- Job: the picture screen in a toy robot's chest. It spreads the light of a small lamp behind a slowly turning picture film.
- Datum: the window's centre line, level with its lower corners; depths run forward from the torso's seam plane.
- Window: 43 mm wide at the bottom, 50.5 mm at 33.5 mm up. The middle 26 mm of the lower edge steps up by 2.1 mm, over the buckle of the robot's belt, whose top is 1.5 mm above the datum. The sides open outward by 1 degree.
- Wall round it: 1.8 mm thick and curved, its outside 25.5 mm forward in the middle.
- Four round pins, 2.4 mm across, stand on the back of the wall at (±13, 37.5) and (±15, −4.5). They are long enough to pass this part, and are of a plastic that softens with heat.
- Film drum behind: its front reaches 21.1 mm forward, from 3.1 mm below the datum to 36.5 mm above.
- A child may press on it.
- 100,000 a year.

The screen must scatter light, fill a curved window and resist a thumb. I mould it in polystyrene, which is clear and cheap, and texture the cavity finely so that the part comes out frosted.

It is a shallow tray. The 2 mm pane follows the chest's curve and stands 0.2 mm proud of it. A 1.3 mm rim behind the pane's edge joins it to a flange of the same thickness, which laps behind the wall. A push from outside forces the flange away from the wall, so it is cemented and also held at the four pins. Each pin passes a 2.6 mm hole in a rounded lug, and a hot tool spreads its end into a head.

In the middle the flange's back lies 22.2 mm forward, which leaves 1.1 mm to the drum. At both sides the flange would run out to a feather edge on the curve, so a curved land blunts it.

The model, in build123d:

```python
"""Screen. A frosted tray that fills the window. Its flange is cemented behind the wall, and heat-staked at four lugs.

X runs across, Y up from the floor the toy stands on, and Z forward from the seam plane. The brief's datum lies at X = 0, Y = 108.5.
"""

import math
from bisect import bisect
from functools import cache
from itertools import accumulate
from build123d import *

WALL = 1.8
DRAFT, BORE_DRAFT, SKIN_DRAFT = 1.0, 0.6, 2.0
BOND = 0.05  # the gap that cement fills
PLAY = 0.1
CHEST = [(71, 25, 19.5, 21), (78, 26.5, 22, 24), (88, 27.5, 23.5, 27), (98, 28.5, 24.5, 27.5), (110, 30, 25.5, 27.5),
         (127, 32, 25.5, 27.5), (141, 31.5, 25.5, 27.5), (151, 30.5, 25, 27.5), (156, 29, 23, 25.5),
         (159.5, 26.5, 19, 22), (161.5, 23.5, 14.5, 17.5)]
FRONT = 0
FULLNESS = (2.8, 3.6)  # of the torso's section in front and behind: 2 is an ellipse
STUB_X = 39
BUCKLE = (25, 21.5, 95.5, 110)
SCREEN, SCREEN_T, SCREEN_LAP, FLANGE_T = (50.5, 43, 108.5, 142), 2, 1.5, 1.3
FLANGE_LAND = ((96, 14.5), (122, 15.8), (154, 9.2))  # height and depth of the arc that blunts the flange's sides
STAKES = [(-13, 146), (13, 146), (-15, 104), (15, 104)]
STAKE_D = 2.4


def tan(degrees):
    return math.tan(math.radians(degrees))


def post(x, y, start, end, d, draft=BORE_DRAFT):
    """A round post or pin along Z, d across at its start; it narrows toward its end, or widens if draft is negative."""
    plane = Plane((x, y, start), x_dir=(1, 0, 0), z_dir=(0, 0, end - start))
    length = abs(end - start)
    return Solid.make_cone(d / 2, d / 2 - length * tan(draft), length, plane) if draft else Solid.make_cylinder(d / 2, length, plane)


def drafted(outline, start, end, draft=DRAFT):
    """An outline of lines and arcs, true to size at Z = start and extruded to Z = end; it narrows by draft."""
    solid = Solid.extrude(outline.face().moved(Pos(0, 0, start)), (0, 0, end - start))
    sides = [face for face in solid.faces() if abs(face.normal_at().Z) < 0.5]
    return solid.draft(sides, Plane((0, 0, start), z_dir=(0, 0, end - start)), draft) if draft else solid


def polygon(corners, radius=0):
    if sum(a[0] * b[1] - a[1] * b[0] for a, b in zip(corners, corners[1:] + corners[:1])) < 0:
        corners = corners[::-1]
    with BuildSketch() as outline:
        Polygon(*corners, align=None)
        if radius:
            fillet(outline.vertices(), radius)
    return outline.sketch


def rounded(solid, radius, top):
    """The solid with a radius round its top face, or round its bottom face."""
    return solid.fillet(radius, solid.faces().sort_by(Axis.Z)[-1 if top else 0].edges())


def block(x0, x1, y0, y1, start, end, radius=0, draft=DRAFT, edge=0):
    """A pad, rib or pocket along Z, with corners of that radius; edge rounds its far end."""
    solid = drafted(polygon([(x0, y0), (x1, y0), (x1, y1), (x0, y1)], radius), start, end, draft)
    return rounded(solid, edge, end > start) if edge else solid


def trapezoid(size, grow=0, radius=0.8):
    above, below, low, high = size
    return polygon([(-below / 2 - grow, low - grow), (below / 2 + grow, low - grow), (above / 2 + grow, high + grow),
                    (-above / 2 - grow, high + grow)], radius)


def row_at(rows, y):
    """The row at height y, on curves that pass through the given rows and never overshoot them."""
    k = min(max(bisect([r[0] for r in rows], y) - 1, 0), len(rows) - 2)
    step = rows[k + 1][0] - rows[k][0]
    t = min(max((y - rows[k][0]) / step, 0), 1)
    beyond, out = y - rows[k][0] - t * step, []
    for i in range(1, len(rows[0])):
        rates = [(rows[j + 1][i] - rows[j][i]) / (rows[j + 1][0] - rows[j][0]) for j in (max(k - 1, 0), k, min(k + 1, len(rows) - 2))]
        p, q = (2 * a * b / (a + b) if a * b > 0 else 0 for a, b in zip(rates, rates[1:]))
        out.append((1 + 2 * t) * (1 - t) ** 2 * rows[k][i] + t * t * (3 - 2 * t) * rows[k + 1][i]
                   + t * (1 - t) * step * ((1 - t) * p - t * q) + beyond * rates[1])
    return out


def section(rows, y, grow):
    """The D-shaped outline at height y of rows (height, x0, x1, depth, fullness), grown square to the skin."""
    near = [(row_at(rows, y + grow * math.sin(a)), grow * math.cos(a)) for a in map(math.radians, range(-80, 81, 5))]
    left, right, depth = ((max if grow > 0 else min)(way * r[i] + g for r, g in near) for i, way in enumerate((-1, 1, 1)))
    mid, half, power, steps = (right - left) / 2, (right + left) / 2, 2 / row_at(rows, y)[3], 14
    lean, fine = depth * tan(SKIN_DRAFT), []
    for k in range(201):
        c, rise = math.cos(k * math.pi / 200), math.sin(k * math.pi / 200) ** power if k < 200 else 0
        fine.append(Vector(mid + (half - lean * rise) * math.copysign(abs(c) ** power, c), y, depth * rise))
    run = [0, *accumulate((b - a).length for a, b in zip(fine, fine[1:]))]
    spots = [(bisect(run, s := run[-1] * k / steps) - 1, s) for k in range(1, steps)]
    points = [fine[0], *(fine[i] + (fine[i + 1] - fine[i]) * ((s - run[i]) / (run[i + 1] - run[i])) for i, s in spots), fine[-1]]
    ways = [Vector(-lean, 0, way * depth).normalized() * (run[-1] / steps) for way in (1, -1)]
    return Wire([Edge.make_spline(points, ways, parameters=list(range(steps + 1)), scale=False), Edge.make_line(points[-1], points[0])])


@cache
def skin(rows, grow=0, low=None, high=None, step=4):
    """A smooth half body through rows, between two heights; its sections lie at even steps along its profile."""
    low, high = rows[0][0] if low is None else low, rows[-1][0] if high is None else high
    fine = [(y := low + (high - low) * k / 200, *row_at(rows, y)[1:3]) for k in range(201)]
    run = [0, *accumulate(math.dist(a, b) for a, b in zip(fine, fine[1:]))]
    count = max(round(run[-1] / step), 8)
    heights = [low, *(fine[bisect(run, run[-1] * k / count)][0] for k in range(1, count)), high]
    return Solid.make_loft([section(rows, y, grow) for y in heights])


def torso_rows(side, rows=CHEST):
    return tuple((y, -half, half, depths[side], FULLNESS[side]) for y, half, *depths in rows)


def screen_outline(grow=0):
    """The screen's window, whose lower edge steps over the buckle."""
    above, below, low, high = SCREEN
    notch, top = BUCKLE[0] / 2 + 0.6 - grow, BUCKLE[3] + 0.6 - grow
    side = [(notch, top), (notch + 0.8, low - grow), (below / 2 + grow, low - grow), (above / 2 + grow, high + grow)]
    return polygon([*side, *((-x, y) for x, y in reversed(side))], 0.8)


def screen_skin(grow):
    return skin(torso_rows(FRONT), grow, SCREEN[2] - 10, SCREEN[3] + 10)


def under_flange():
    """What lies under the land of the screen's flange, which would else run out to a feather edge at both sides."""
    with BuildPart() as under:
        with BuildSketch(Plane.YZ):
            with BuildLine():
                land = ThreePointArc(*FLANGE_LAND)
                Polyline(land @ 1, (FLANGE_LAND[-1][0], -1), (FLANGE_LAND[0][0], -1), land @ 0)
            make_face()
        extrude(amount=STUB_X, both=True)
    return under.part


lug = 3.4
with BuildPart() as flange:
    add(drafted(trapezoid(SCREEN, SCREEN_LAP, 2), 8, 35, BORE_DRAFT))
    add([block(x - lug, x + lug, min(y - lug, SCREEN[3] - 3), max(y + lug, SCREEN[2] + 3), 8, 35, 3, BORE_DRAFT) for x, y in STAKES])
    add(screen_skin(-WALL - BOND), mode=Mode.INTERSECT)
with BuildPart() as screen:
    add([screen_skin(0.2) & drafted(screen_outline(-PLAY), 10, 35, BORE_DRAFT), flange.part])
    add([screen_skin(-WALL - BOND - FLANGE_T), under_flange()], mode=Mode.SUBTRACT)
    add(screen_skin(0.2 - SCREEN_T) & drafted(screen_outline(-1.4), 9, 35, BORE_DRAFT), mode=Mode.SUBTRACT)
    add([post(x, y, 10, 30, STAKE_D + 2 * PLAY, 0) for x, y in STAKES], mode=Mode.SUBTRACT)

result = screen.part
```
